On a solar toy car, this piece closes the round tail, carries the tilting panel and leads two wires inside. The datum is the middle of the tail's end face, 20.2 mm across, which faces rearward and 23° up. A window in its 1.2 mm wall is 5.1 mm wide from 2.7 above the datum to 1.1 below, then 6.5 mm wide down to 8 below. Behind it stand two ribs, 5.3 mm apart, whose far edges lie 6.85 mm in. The panel's socket takes a 4.4 mm ball centred 7.5 mm up the face and 5.2 mm out. It can push down with 30 N. The wires are 0.7 mm thick and must stand a tug. A lid 8.4 mm wide covers them, on two 1.5 mm pegs at ±3.3 mm, 4 below the datum. The lid's upper end is a fork, 4.8 mm between its prongs from 0.6 above the datum, where the wires come out; a tongue just below that, 2.35 mm wide, reaches to 0.95 mm from the tail's face and keeps them in place. A child fits it by hand. Yearly need: 100,000.

Cap, ball, wire channel and hooks come out of one ABS moulding. The ball's stalk is 3 mm thick and leans 30° from the face, which makes it nearly upright on the car, so a push on the panel mostly compresses it. It ends in a solid block on the cap. A notch under the ball lets the mould's core reach it, and two windows let the cavity form the hooks' barbs, so no slides are needed.

The hooks' barbs catch 7 mm in, just past the ribs. To pass the window each bends 0.5 mm; with an arm about 1 mm thick the strain is 1.5 × 1 × 0.5 / 7² = 1.5%, which ABS stands. Two lugs in the window's lower corners stop the cap from sliding. The wires lie in an open slot, so they needn't be threaded, and end in two 0.5 mm slots that pinch them. The lid's holes have crush ribs.

The model, in build123d:

```python
"""Panel joint. Cap of the tail, with the wire channel and its cleat, the ball and two hooks."""

import math
from build123d import *

DRAFT = 1.2
RIB, RIB_DRAFT = 1, 0.6  # thickness at the free edge
GRIP = 0.1  # on the diameter: the crush ribs stand so far into a peg, in holes that otherwise clear it
CRUSH_W, CRUSH_H = 0.4, 0.3  # a crush rib's width and height
PLAY = 0.15  # behind a hook, and beside what only locates
LEAD_IN = 0.3
CAP_R, CAP_T = 10.2, 1.9
CHANNEL_W, CHANNEL_WALL, CHANNEL_H = 8.7, 1.1, 4.3
SLOT_W, WINDOW_TOP, WINDOW_STEP, WINDOW_BOTTOM = 2.8, 2.7, -1.1, -8
WINDOW_W, MOTOR_PASS = 5.1, 6.5  # the window's narrow part takes the hooks, its wide part lets the motor through
HOOK_L, HOOK_BARB, HOOK_TIP, HOOK_TAPER = 7, 0.5, 1.5, 0.08
HOOK_FACE, HOOK_Y, HOOK_W = WINDOW_W / 2 - 0.05, (WINDOW_TOP + WINDOW_STEP) / 2, WINDOW_TOP - WINDOW_STEP - 2 * PLAY
BALL_D, BALL_Y, BALL_Z, STALK_D, STALK_ANGLE = 4.4, 7.5, 5.2, 3, 30
NOTCH_W, NOTCH_Y = 6.4, 5.2
STALK_L, BUTTRESS_W, BUTTRESS_Y = 4.4, 4.2, 2.9  # the stalk ends in a block between the cover's prongs
FORK_Y = 0.6
COVER_PEGS = [(-3.3, -4), (3.3, -4)]
COVER_PEG_D = 1.5
CLEAT_SLOT, CLEAT_PITCH, CLEAT_L = 0.5, 1.5, 1  # width, spacing, and depth to the lead's middle
SLOT_END = FORK_Y + PLAY  # the mouth of the cap's cleat, which the cover's tongue shuts
LEAD_D = 0.7
ON_BASE = (Align.CENTER, Align.CENTER, Align.MIN)
HANGING = (Align.CENTER, Align.CENTER, Align.MAX)
FROM_EDGE = (Align.CENTER, Align.MIN)


def tan(degrees):
    return math.tan(math.radians(degrees))


def rib(x, y, wide, long, edge=0, deep=13):
    """A rib or wall that is wide x long at its free edge, and thickens toward its root at +z."""
    grow = 2 * deep * tan(RIB_DRAFT)
    with BuildPart() as wall:
        with BuildSketch(Plane.XY.offset(edge + deep)):
            with Locations((x, y)):
                Rectangle(wide + grow, long + grow)
        extrude(amount=-deep, taper=RIB_DRAFT)
    return wall.part


def ribbed_hole(peg_d, depth):
    """The room of a hole down from z = 0 that clears its peg but for three crush ribs, behind a lead-in"""
    tip = (peg_d - GRIP) / 2
    with BuildPart() as hole:
        with BuildSketch():
            Circle(tip + CRUSH_H)
            with PolarLocations(tip, 3, 90):
                SlotOverall(1, CRUSH_W, align=(Align.MIN, Align.CENTER), mode=Mode.SUBTRACT)
        extrude(amount=-depth)
        Cone(tip - 0.05, tip + CRUSH_H - 0.05, 0.5, align=HANGING)
    return hole.part


def cleat(count):
    """Slots that run in from an edge along y = 0, each with a flared mouth."""
    with BuildSketch() as slots:
        with GridLocations(CLEAT_PITCH, 0, count, 1):
            with Locations((0, -LEAD_IN)):
                RectangleRounded(CLEAT_SLOT, LEAD_IN + CLEAT_L + LEAD_D / 2, 0.2, align=FROM_EDGE)
            Trapezoid(CLEAT_SLOT + 2 * LEAD_IN * tan(30), LEAD_IN, 60, align=FROM_EDGE)
    return slots.sketch


def channel_outline(width):
    """A U about the cap's middle that is open down the tail."""
    with BuildSketch() as outline:
        Circle(width / 2)
        Rectangle(width, CAP_R + 1, align=(Align.CENTER, Align.MAX))
    return outline.sketch


def hook_windows():
    """Openings in the cap over the hooks' barbs."""
    with BuildSketch() as windows:
        with Locations((0, HOOK_Y)):
            with GridLocations(2 * (HOOK_FACE - HOOK_TAPER) + 1, 0, 2, 1):
                Rectangle(1, HOOK_W + 2 * PLAY)
    return windows.sketch


with BuildPart() as hooks:
    with BuildSketch(Plane.XZ):
        Polygon((SLOT_W / 2, 0), (SLOT_W / 2 + 0.1, -HOOK_L - HOOK_TIP), (HOOK_FACE - 0.2, -HOOK_L - HOOK_TIP),
                (HOOK_FACE + 0.05 + HOOK_BARB, -HOOK_L - 0.3), (HOOK_FACE + 0.05 + HOOK_BARB, -HOOK_L), (HOOK_FACE, -HOOK_L), (HOOK_FACE - HOOK_TAPER, 0), align=None)
        mirror(about=Plane.YZ)
    extrude(amount=CAP_R, both=True)
    add(rib(0, HOOK_Y, CAP_R, HOOK_W - 0.15, -HOOK_L - HOOK_TIP, HOOK_L + HOOK_TIP), mode=Mode.INTERSECT)
with BuildPart() as cap:
    Cylinder(CAP_R, CAP_T, align=ON_BASE)
    fillet(cap.edges().filter_by(GeomType.CIRCLE), 0.5)
    with BuildSketch(Plane.XY.offset(CAP_T)):
        add(channel_outline(CHANNEL_W + 2 * CHANNEL_WALL))
        add(channel_outline(CHANNEL_W), mode=Mode.SUBTRACT)
        Circle(CAP_R - 0.6, mode=Mode.INTERSECT)
    extrude(amount=CHANNEL_H - CAP_T, taper=DRAFT)
    with BuildSketch():
        with Locations((0, NOTCH_Y)):  # lets the mould reach under the ball
            Rectangle(NOTCH_W, CAP_R, align=FROM_EDGE)
        add(channel_outline(CHANNEL_W + 2 * CHANNEL_WALL + 0.1), mode=Mode.SUBTRACT)
        with Locations((0, SLOT_END)):  # slot for the leads
            Rectangle(SLOT_W, 2 * CAP_R, align=(Align.CENTER, Align.MAX))
            add(cleat(2))
        add(hook_windows())
    extrude(amount=CAP_T, mode=Mode.SUBTRACT)
    with Locations(*[(x, y, CAP_T) for x, y in COVER_PEGS]):
        add(ribbed_hole(COVER_PEG_D, CAP_T), mode=Mode.SUBTRACT)
    add(hooks.part)
    with BuildSketch():  # two lugs in the window's lower corners keep the cap from sliding
        with Locations((0, WINDOW_BOTTOM + PLAY)):
            Rectangle(MOTOR_PASS - 2 * PLAY, RIB, align=FROM_EDGE)
            Rectangle(SLOT_W + 0.2, RIB, align=FROM_EDGE, mode=Mode.SUBTRACT)
    extrude(amount=-RIB)
    with Locations((0, BUTTRESS_Y, CAP_T)):
        Box(BUTTRESS_W, CHANNEL_W / 2 + 0.3 - BUTTRESS_Y, CHANNEL_H - CAP_T, align=(Align.CENTER, Align.MIN, Align.MIN))
    with Locations(Pos(0, BALL_Y, BALL_Z) * Rot(STALK_ANGLE + 90, 0, 0)):
        Sphere(BALL_D / 2)
        Cylinder(STALK_D / 2, STALK_L, align=ON_BASE)

result = cap.part
```
